All lines of a dispensing robot end in one enclosure at its rear; 300 a year. Datum: front edge, centreline, underside of the floor plate (y rearward, z up).

- Floor plate: 100 mm wide, 10 mm thick, ending at y 138, with M3 threads in both edges at y 24 and 120, z 5.
- A cable clamp, 99.6 mm wide and reaching z 66, fills the front 12 mm.
- Eight lines leave to the rear (two M16 sockets, five M12 sockets and an M12 air union), three to the left (one M16, two M12). M16 sockets have a 21 mm hexagon inside.
- Three cables leave to the right by a rubber entry for a 56 x 20 mm opening, centred at y 75, z 38.
- An earth bar with M4 threads at x ±32, y 24 lies on top.
- On the right, a motor cover stands 52.4 mm from the centreline, above z 52. Beside the front 3 mm, the top flange of the robot's base riser stands 52 mm from the centreline, from z 38 to 46.
- Live wiring inside: if the enclosure is metal, it must be earthed. Dry hall.

Floor and front already exist, so the box needs only two sides, a top and a rear. That is one blank of 1.5 mm 5052 sheet with three bends: the sides fold down from the top, and so does the rear. The rear's side seams stay 0.5 mm open, which saves welding and suits a dry hall.

Outside it is 103.1 mm wide. That slips over the floor plate with 0.1 mm of play and passes the motor cover with 0.9 mm and the riser's flange with 0.45 mm. Sheet of 2 mm would make it 104.1 mm wide and use up the smaller gap.

The rear sockets and the union stand in two rows of four, 25 mm apart across and 26 mm in height. A 21 mm hexagon measures 24.2 mm over its corners, so neighbours clear. The three on the left also stand 25 mm apart. Each socket's hole is 0.4 mm over its thread.

The sheet is painted, with the earth spots masked. The length of 140 mm puts the rear wall just behind the floor plate.

CAD program (CadQuery, mm):

```python
"""Connector box."""

import math
import cadquery as cq

CLEARANCE = {3: 3.4, 4: 4.5, 5: 5.5, 6: 6.6, 8: 9}


def row(first, step, count):
    return [first + step * k for k in range(count)]


def pair(size, middle=0):
    return [middle - size / 2, middle + size / 2]


TRAY_W = 100
TRAY_T = 10
HOOD_T, HOOD_GAP, HOOD_RELIEF = 1.5, 0.5, 1.5
Y_LANES = {"Z sensors": -35, "Z encoder": -27, "Z power": -18, "tool valve": -9, "tool air": -1, "beam earth": 6,
           "X encoder": 13, "X sensors": 22, "X power": 32}
PORT_THREAD = {"power": 16, "encoder": 12, "sensors": 12, "valve": 12, "air": 12}
PORT_PLAY = 0.4
BOX_L, BOX_H, BOX_R, BOX_SCREW_YS, BOX_LINE_Z = 140, 68, 3, (24, 120), 38
BOX_W = TRAY_W + 2 * HOOD_T + 0.1
BOX_PORT_PITCH = 25
BOX_PORT_ROWS = 26
BOX_WINDOW = (56, 20)
BOX_WINDOW_Y = 75
BOX_WINDOW_R = 6
CHAIN_LINES, Y_LINES = [line for line in Y_LANES if "earth" not in line], ["Y power", "Y encoder", "Y sensors"]
REAR_PORTS = dict(zip(CHAIN_LINES, [(x, z) for x in row(-1.5 * BOX_PORT_PITCH, BOX_PORT_PITCH, 4)
                                    for z in pair(BOX_PORT_ROWS, BOX_LINE_Z)]))
SIDE_PORTS = {line: (y, BOX_LINE_Z) for line, y in zip(Y_LINES, row(BOX_WINDOW_Y - BOX_PORT_PITCH, BOX_PORT_PITCH, 3))}
EARTH_BAR_Y = 24
EARTH_BAR_XS = row(-32, 16, 5)


def port_d(line):
    return PORT_THREAD[line.split()[1]]


def port_holes(body, ports, plane, origin):
    for line, at in ports.items():
        hole = cq.Workplane(plane, origin=origin).center(*at).circle((port_d(line) + PORT_PLAY) / 2).extrude(HOOD_T)
        body = body.cut(hole)
    return body


def slab(width, ys, zs):
    return (
        cq.Workplane("XY", origin=(0, ys[0], zs[0]))
        .box(width, ys[1] - ys[0], zs[1] - zs[0], centered=(True, False, False))
    )


def arch(width, length, top, radius):
    return slab(width, (0, length), (0, top)).edges("|Y and >Z").fillet(radius)


def hood(width, length, top, radius):
    """A channel whose top is folded down to close its far end."""
    neck, fold = width - 2 * radius - 2 * HOOD_RELIEF, 2 * HOOD_T
    side_l = length - HOOD_T - HOOD_GAP
    y, z = length - fold, top - fold
    outer, inner = fold * math.sqrt(0.5), (fold - HOOD_T) * math.sqrt(0.5)
    bend = (
        cq.Workplane("YZ")
        .moveTo(y, top - HOOD_T)
        .lineTo(y, top)
        .threePointArc((y + outer, z + outer), (length, z))
        .lineTo(length - HOOD_T, z)
        .threePointArc((y + inner, z + inner), (y, top - HOOD_T))
        .close()
        .extrude(neck / 2, both=True)
    )
    return (
        arch(width, side_l, top, radius)
        .cut(arch(width - 2 * HOOD_T, side_l, top - HOOD_T, radius - HOOD_T))
        .cut(slab(width - 2 * radius, (length - fold - HOOD_RELIEF, length), (top - fold, top)))
        .union(slab(neck, (0, length - fold), (top - HOOD_T, top)))
        .union(bend)
        # The end wall, below its bend.
        .union(slab(width, (length - HOOD_T, length), (0, top - fold)))
    )


window = (
    cq.Workplane("YZ", origin=(BOX_W / 2 - HOOD_T, BOX_WINDOW_Y, BOX_LINE_Z))
    .rect(*BOX_WINDOW)
    .extrude(HOOD_T)
    .edges("|X")
    .fillet(BOX_WINDOW_R)
)
screws = (
    cq.Workplane("YZ")
    .pushPoints([(y, TRAY_T / 2) for y in BOX_SCREW_YS])
    .circle(CLEARANCE[3] / 2)
    .extrude(BOX_W / 2, both=True)
)
earth = (
    cq.Workplane("XY", origin=(0, 0, BOX_H - HOOD_T))
    .pushPoints([(x, EARTH_BAR_Y) for x in EARTH_BAR_XS[::4]])
    .circle(CLEARANCE[4] / 2)
    .extrude(HOOD_T)
)

part = hood(BOX_W, BOX_L, BOX_H, BOX_R).cut(window)
part = port_holes(part, REAR_PORTS, "XZ", (0, BOX_L, 0))
part = port_holes(part, SIDE_PORTS, "YZ", (-BOX_W / 2, 0, 0))
result = part.cut(screws).cut(earth)
```
